The steel lever that locks a drill press table is thin and often oily. This part gives the hand something to hold.

- Lever: a round stem, 9 mm across and 38 mm long, knurled over 12 mm, with a 0.5 mm chamfer at its free end. At the other end it meets a shoulder 12 mm across, against which this part sits.
- The user pulls sideways with up to 100 N, and flips the lever over between pulls. The part must not slide off or turn on the stem in normal use.
- It is fitted once, by hand or with a simple press, after the lever is on its screw.
- Cutting oil, grease and metal chips get on it.
- 5,000 are needed each year.

Rubber can hold itself on the knurled stem by its own stretch, so no glue or screw is needed. The bore is 8.5 mm on a 9 mm stem, which stretches it by 0.5 / 8.5 = 6%. NBR is chosen because oil and grease swell it little; natural rubber would soften and lose its hold.

The grip is 46 mm long and 14 mm across at the shoulder, tapering to 13.2 mm. That leaves 2.75 mm of rubber round the bore at the thick end and covers the shoulder's edge by 1 mm all round.

The bore is blind and 39 mm deep, 1 mm more than the stem, so the grip seats on the shoulder before the stem reaches the bottom. Beyond it, 7 mm of solid rubber covers the steel end, and its outer edge is rounded to 4 mm for the palm.

It is pressed and cured in a mould from a weighed charge, which forms the outside and the blind bore together.

The model, in build123d:

```python
"""Lever grip."""

from build123d import *

LEVER_L = 54
LEVER_GRIP, LEVER_GRIP_D, LEVER_GRIP_L = 16, 14, 46
LEVER_GRIP_BORE = 8.5
CUT = Mode.SUBTRACT


def outline(points, plane=Plane.XY):
    """A closed outline; a third number rounds that corner."""
    with BuildSketch(plane) as sketch:
        Polygon(*[p[:2] for p in points], align=None)
        for u, v, r in (p for p in points if len(p) == 3):
            fillet(sketch.vertices().sort_by_distance((u, v, 0))[0], r)
    return sketch.sketch


def turned(points, mode=Mode.ADD):
    """Revolves (radius, z) about z."""
    revolve(outline(points, Plane.XZ), Axis.Z, mode=mode)


def barrel(d, start, end, mode=Mode.ADD):
    way = Vector(end) - Vector(start)
    with Locations(Plane(start, z_dir=way)):
        Cylinder(d / 2, way.length, align=(Align.CENTER, Align.CENTER, Align.MIN), mode=mode)


def post(d, zs, at=(0, 0), mode=Mode.ADD):
    barrel(d, (*at, zs[0]), (*at, zs[1]), mode)


with BuildPart() as grip:
    turned([(0, -LEVER_GRIP_L), (LEVER_GRIP_D / 2 - 0.4, -LEVER_GRIP_L, 4), (LEVER_GRIP_D / 2, 0), (0, 0)])
    post(LEVER_GRIP_BORE, (LEVER_GRIP - LEVER_L - 1, 0), mode=CUT)

result = grip.part
```
